Job: carry torque from a brass wheel up to the next gear of a servo's train, while turning freely on another gear's shaft. Heights are from the brass wheel's underside.

- Brass wheel: 1.0 mm thick, eye 4.2 mm; it must be fixed to your part for good.
- Driven wheel: steel, 47 teeth, module 0.3, 20°, shift −0.4, at 1.35 to 2.35 mm; axis 9.0 mm away. We want a ratio close to 3.6.
- Shaft: hardened, ground to 1.985 mm, rising through your part. Above it widens, with a 0.2 mm root radius, into a 6.3 mm gear that rests on your top and should start at 2.8 mm, clear of the driven wheel.
- Below: a bronze thrust face at −0.05 mm.

Torque is 42 mN m at stall. It runs at 3,700 rpm, the shaft at 230, in grease. Small bores can be reamed here, not ground. Yearly quantity: 100,000.

Thirteen teeth at module 0.3 give 47 / 13 = 3.6 on the 9.0 mm centres. They also leave 0.66 mm of metal between the tooth roots and the bore.

The tooth force is 0.042 / 0.00195 = 22 N on a 1 mm face. 42CrMo4 as sold, at 30 HRC, carries that. Leaving it unhardened means that the bore can simply be reamed, to 2.01 mm. It closes by about 0.005 mm when the wheel goes on and still runs free on the 1.985 mm shaft.

For the lowest 1.0 mm the teeth are turned down to 4.23 mm. Pressed into the 4.2 mm eye, they bite into the brass and carry the torque.

Full teeth run from 1.0 to 2.4 mm. A 3.2 mm collar then rises to 2.75 mm and carries the gear above. It is thinner than the tooth roots, so the hob passes over it. A 45° countersink in its top clears the shaft's root radius.

The model, in FreeCAD:

```python
"""Lower pinion."""

import math

import FreeCAD as App
import Part
from FreeCAD import Vector

PRESSURE_ANGLE, SHIFT = 20, 0.4
MODULE, TEETH, THIN = 0.3, 13, 0.02

TIP_D = MODULE * (TEETH + 2 + 2 * SHIFT)
# The shift at which the teeth come out thinned.
CUT_SHIFT = SHIFT - THIN / (2 * MODULE * math.tan(math.radians(PRESSURE_ANGLE)))

LOWER_WHEEL_B = 1.0
LOWER_PINION_L = 2.75
COLLAR_D = 3.2
COLLAR_L = 0.35
LOWER_EYE = 4.2
BITE = 0.03
BREAK, LEAD_IN = 0.1, 0.3
JOURNAL_BLEND = 0.2
RUNNING_BORE = 2.01


def turned(points):
    """A section, as (radius, z), revolved about Z."""
    section = [Vector(r, 0, z) for r, z in points]
    face = Part.Face(Part.makePolygon(section + section[:1]))
    return face.revolve(Vector(0, 0, 0), Vector(0, 0, 1), 360)


def tooth_gaps(length):
    """The involute gaps; a tooth stands on +X."""
    pitch_r, pressure = MODULE * TEETH / 2, math.radians(PRESSURE_ANGLE)
    base_r, root_r = pitch_r * math.cos(pressure), pitch_r - MODULE * (1.25 - CUT_SHIFT)
    end_r = TIP_D / 2 + 0.02
    gap = MODULE * (math.pi / 2 - 2 * CUT_SHIFT * math.tan(pressure))

    def flank(r, side):
        roll = math.acos(min(base_r / r, 1))
        angle = gap / (2 * pitch_r) - (math.tan(pressure) - pressure) + (math.tan(roll) - roll)
        return Vector(r * math.cos(angle), side * r * math.sin(angle), 0)

    mid_r = (base_r + end_r) / 2
    one = Part.Wire([
        Part.LineSegment(flank(root_r, 1), flank(base_r, 1)).toShape(),
        Part.Arc(flank(base_r, 1), flank(mid_r, 1), flank(end_r, 1)).toShape(),
        Part.Arc(flank(end_r, 1), Vector(end_r, 0, 0), flank(end_r, -1)).toShape(),
        Part.Arc(flank(end_r, -1), flank(mid_r, -1), flank(base_r, -1)).toShape(),
        Part.LineSegment(flank(base_r, -1), flank(root_r, -1)).toShape(),
        Part.Arc(flank(root_r, -1), Vector(root_r, 0, 0), flank(root_r, 1)).toShape(),
    ])
    cutter = Part.Face(one).extrude(Vector(0, 0, length))
    return [
        cutter.rotated(Vector(0, 0, 0), Vector(0, 0, 1), (i + 0.5) * 360 / TEETH)
        for i in range(TEETH)
    ]


def bored(outside, bore, length):
    """An outside profile, from z = 0 up, closed by a bore with broken edges."""
    r = bore / 2
    return [*outside, (r + BREAK, length), (r, length - BREAK), (r, BREAK), (r + BREAK, 0)]


def pinion_profile(length, eye, spigot_l):
    """The teeth are cut down to a spigot at z = 0."""
    tip, spigot = TIP_D / 2, (eye + BITE) / 2
    return [
        (spigot - BREAK, 0),
        (spigot, 2 * BREAK),
        (spigot, spigot_l),
        (tip, spigot_l),
        (tip, length - BREAK),
        (tip - BREAK, length),
    ]


LOWER_TEETH_L = LOWER_PINION_L - COLLAR_L
LOWER_PINION_PROFILE = [
    *pinion_profile(LOWER_TEETH_L, LOWER_EYE, LOWER_WHEEL_B),
    (COLLAR_D / 2, LOWER_TEETH_L),
    (COLLAR_D / 2, LOWER_PINION_L),
]

pinion = turned(bored(LOWER_PINION_PROFILE, RUNNING_BORE, LOWER_PINION_L))
pinion = pinion.cut(tooth_gaps(LOWER_PINION_L))

# 45 degree lead-in at the collar end of the bore
lead_in_r = RUNNING_BORE / 2 + JOURNAL_BLEND
lead_in = Part.makeCone(
    lead_in_r, lead_in_r - LEAD_IN, LEAD_IN, Vector(0, 0, LOWER_PINION_L), Vector(0, 0, -1)
)
pinion = pinion.cut(lead_in).removeSplitter()

result = pinion
Part.show(result)
```
